Lower half of a floor robot's drive gearbox. Zero is the output shaft's axis at the top of the mounting posts; x right, y rearward, in mm.

- Posts for 2.6 screws: (±33.5, 0) and (-4, -38).
- A round boss on the tray, 11.4 across, rises 1.6 at zero. The 3 mm output shaft comes up through it. Its gear, 22.3 across, starts 3.9 up.
- The countershaft stands at (6, -13.75). Its 3.8 mm lower journal spans 1.0 to 3.9 up. A gear is later pressed on it from above. Its wheel, 23 across, lies 7.5 to 10.5 up.
- The motor lies along x: axis at y = -27.25, 8.95 up, front at x = 19.7. It is 25 long, 20.1 wide and 15.1 high, with a 6.1 boss in front and terminals behind. The worm on its shaft is 6 across and reaches to x = 1.7.
- The cover lies 16.5 up, with screws at (-18.5, -10), (42, -11.3) and (12, -37.4).
- Tooth forces reach 3 N; shafts turn at up to 240 rpm. 200,000 a year.

The meshes depend on where the two shafts stand, so both lower bearings belong in this one piece. I mould it in acetal, which serves as a greased bearing for slow steel shafts under 3 N and needs no bushes.

A cap with an 11.6 mm bore fits over the tray's boss and centres the box on the output axis. Above it the 3 mm shaft runs in a 3.15 mm bore. The countershaft's journal runs in a blind 3.95 mm bore, whose floor backs the shaft while the gear is pressed on.

The floor is 1.4 mm thick. The walls thin with their draft, from 1.6 mm at the floor to 1.2 mm at the top, and from 1.5 to 1.1 mm round the motor. They form two rooms. One clears the gears. The other fits the motor, whose flat sides stop it from turning. A slot between them, open at the top, takes the motor's boss, so the motor drops in from above, and an opening behind frees its terminals. Ears reach out to the three posts, and three full-height bosses take the cover's screws.

The part in build123d (millimetres):

```python
"""Gearbox base, drawn where it stands in the robot: the brief's zero is at (0, -64, 31.6) here."""

import math
from build123d import *

WALL = 1.6
THIN = 1.4
DRAFT = 1
RIB_DRAFT = 0.6
LEAD_IN = (0.2, 0.5)  # at the mouth of a bore: across and deep
SMALL_SCREW = (2.2, 6.5, 4.2, 1.8)
SMALL_PILOT = 1.75
SMALL_BOSS = 4.5
LARGE_HOLE = 3
TURRET_AT = (0, -64)
WELL_Z = 30
JOURNAL_TOP = 33.2
JOURNAL_BOSS = 11.4
MODULE = 0.5
WORM_WHEEL_TEETH, PINION_TEETH, OUTPUT_TEETH, TAKE_OFF_TEETH = 44, 17, 43, 24
WORM_D = 5
GEAR_Z = 35.5
TURRET_SHAFT_D = 3
COUNTERSHAFT_FOOT = (3.8, 2.9)
PLAY = 0.15
END_PLAY = 0.2
TAKE_OFF_X = MODULE * TAKE_OFF_TEETH / 2
COUNTER_Y = TURRET_AT[1] - math.sqrt((MODULE * (PINION_TEETH + OUTPUT_TEETH) / 2) ** 2 - TAKE_OFF_X**2)
COUNTER_AT = (TAKE_OFF_X, COUNTER_Y)
WORM_Y = COUNTER_Y - (MODULE * WORM_WHEEL_TEETH + WORM_D) / 2
DRIVE_MOTOR = (20.1, 15.1, 25, 5, 3, 9, 6.1, 1.6)  # size 130
GEARBOX_Z = WELL_Z + WALL
GEARBOX_FLOOR = GEARBOX_Z + THIN
GEARBOX_TOP = GEARBOX_FLOOR + DRIVE_MOTOR[1]
WORM_Z = (GEARBOX_FLOOR + GEARBOX_TOP) / 2
GEAR_ROOM = (-12.6, -95.4, 18.1, -51.6)  # x0, y0, x1, y1
MOTOR_X = GEAR_ROOM[2] + WALL
GEARBOX_MOUNTS = ((-33.5, -64), (33.5, -64), (-4, -102))
GEARBOX_SCREWS = ((-18.5, -74), (42, -75.3), (12, -101.4))
UP = (Align.CENTER, Align.CENTER, Align.MIN)
CUT = Mode.SUBTRACT


def lean(height, draft=DRAFT):
    return abs(height) * math.tan(math.radians(draft))


def pin(d, root, tip, mode=Mode.ADD, draft=DRAFT):
    """A round boss or core pin from height root to height tip, d across at its tip."""
    radii = (d / 2 + lean(tip - root, draft), d / 2)
    with Locations((0, 0, min(root, tip))):
        if draft:
            Cone(*(radii if tip > root else radii[::-1]), abs(tip - root), align=UP, mode=mode)
        else:
            Cylinder(d / 2, abs(tip - root), align=UP, mode=mode)


def hole(d, z0, z1):
    pin(d, z0, z1, CUT, 0)


def lead_in(d, mouth, way):
    """The chamfer at the mouth of a bore that runs on upward (way 1) or downward."""
    across, deep = LEAD_IN
    pin(d, mouth, mouth + way * deep, CUT, math.degrees(math.atan2(across, deep)))


def bore(d, mouth, end):
    """A hole for a shaft that enters at its mouth."""
    hole(d, mouth, end)
    lead_in(d, mouth, math.copysign(1, end - mouth))


def pilot(d, mouth, bottom):
    """The drafted hole that a tapping screw cuts into, d across half way down."""
    pin(d - lean(bottom - mouth, RIB_DRAFT), mouth, bottom, CUT, RIB_DRAFT)


def tapered(outline, root, tip, draft=DRAFT):
    """The outline, drawn at height root, extruded to height tip and narrowing by the draft."""
    face = outline.face()
    face = face if face.normal_at().Z > 0 else -face
    way = (0, 0, abs(tip - root))
    solid = Solid.extrude_taper(face, way, draft) if draft else Solid.extrude(face, way)
    return Pos(0, 0, root) * (solid if tip > root else solid.mirror(Plane.XY))


def rounded(w, length, r=0):
    with BuildSketch() as outline:
        RectangleRounded(w, length, r) if r else Rectangle(w, length)
    return outline.sketch


def pad(w, length, r, root, tip, mode=Mode.ADD, draft=DRAFT):
    """A rib, block or pocket from height root to height tip, w by length at its root."""
    add(tapered(rounded(w, length, r), root, tip, draft), mode=mode)


def prism_x(points, length, mode=Mode.ADD):
    """A section of (y, z) points, extruded along x to both sides."""
    with BuildSketch(Plane.YZ) as section:
        Polygon(*points, align=None)
    add(extrude(section.sketch, length / 2, both=True, mode=Mode.PRIVATE), mode=mode)


def gear_room(more):
    x0, y0, x1, y1 = GEAR_ROOM
    with BuildSketch() as room:
        with Locations(((x0 + x1) / 2, (y0 + y1) / 2)):
            Rectangle(x1 - x0 + 2 * more, y1 - y0 + 2 * more)
        by_motor, *others = room.vertices().sort_by_distance((x1, y0))
        fillet(others, 12 + more)
    return room.sketch


def motor_bay(more):
    with BuildSketch() as bay:
        with Locations((MOTOR_X + DRIVE_MOTOR[2] / 2, WORM_Y)):
            RectangleRounded(DRIVE_MOTOR[2] + 2 * more, DRIVE_MOTOR[0] + 2 * more, 0.4 + more)
    return bay.sketch


def gearbox_plate(ears):
    """The outline of the gearbox, with an ear reaching to each of the given screws."""
    with BuildSketch() as plate:
        add([gear_room(WALL + 0.3), motor_bay(WALL + 0.3)])
        for at in ears:
            inward = (Vector(*COUNTER_AT) - Vector(*at)).normalized()
            SlotCenterPoint(Vector(*at) + inward * (math.dist(at, COUNTER_AT) - 8) / 2, at, 8)
    return plate.sketch


boss_d = DRIVE_MOTOR[6] + 0.1
with BuildPart() as base:
    add(tapered(gearbox_plate(GEARBOX_MOUNTS + GEARBOX_SCREWS), GEARBOX_Z, GEARBOX_FLOOR, 0))
    sink = lean(GEARBOX_TOP - GEARBOX_FLOOR, RIB_DRAFT)
    for room in (gear_room, motor_bay):
        add(tapered(room(WALL), GEARBOX_FLOOR, GEARBOX_TOP))
    for room in (gear_room(sink), motor_bay(sink + 0.1)):
        add(tapered(room, GEARBOX_TOP, GEARBOX_FLOOR, RIB_DRAFT), mode=CUT)
    # saddle for the motor's boss, opening for its terminals
    with Locations((MOTOR_X - WALL / 2, WORM_Y)):
        with Locations((0, 0, WORM_Z)):
            Cylinder(boss_d / 2, 2 * WALL, rotation=(0, 90, 0), mode=CUT)
        prism_x([(-boss_d / 2, WORM_Z), (boss_d / 2, WORM_Z), (boss_d / 2 + 0.3, GEARBOX_TOP), (-boss_d / 2 - 0.3, GEARBOX_TOP)], 2 * WALL, CUT)
    with Locations((MOTOR_X + DRIVE_MOTOR[2] + WALL / 2, WORM_Y)):
        pad(2 * WALL, DRIVE_MOTOR[0] - 2, 0, GEARBOX_TOP, GEARBOX_FLOOR + 3, CUT)
    # both shafts bear in this piece, which so holds their gears' centres; a cap centres it on the tray's swivel boss
    with Locations(TURRET_AT):
        pin(JOURNAL_BOSS + 0.2 + 2 * THIN, GEARBOX_FLOOR, JOURNAL_TOP + END_PLAY + THIN, draft=0)
        pin(6, GEARBOX_FLOOR, GEAR_Z - END_PLAY, draft=0)
        bore(JOURNAL_BOSS + 0.2, GEARBOX_Z, JOURNAL_TOP + END_PLAY)
        bore(TURRET_SHAFT_D + PLAY, JOURNAL_TOP + END_PLAY, GEAR_Z)
    with Locations(COUNTER_AT):
        pin(COUNTERSHAFT_FOOT[0] + 2 * THIN, GEARBOX_FLOOR, GEAR_Z - 2 * END_PLAY, draft=0)
        bore(COUNTERSHAFT_FOOT[0] + PLAY, GEAR_Z - 2 * END_PLAY, GEAR_Z - COUNTERSHAFT_FOOT[1] - 0.02)  # its floor also backs the shaft while the take-off gear is pressed on
    with Locations(*GEARBOX_MOUNTS):
        hole(LARGE_HOLE, GEARBOX_Z, GEARBOX_FLOOR)
    with Locations(*GEARBOX_SCREWS):
        pin(SMALL_BOSS + 0.3, GEARBOX_FLOOR, GEARBOX_TOP, draft=RIB_DRAFT)
        pin(2.4, GEARBOX_Z, GEARBOX_TOP - SMALL_SCREW[1], CUT, RIB_DRAFT)
        pilot(SMALL_PILOT, GEARBOX_TOP, GEARBOX_TOP - SMALL_SCREW[1])

result = base.part
```
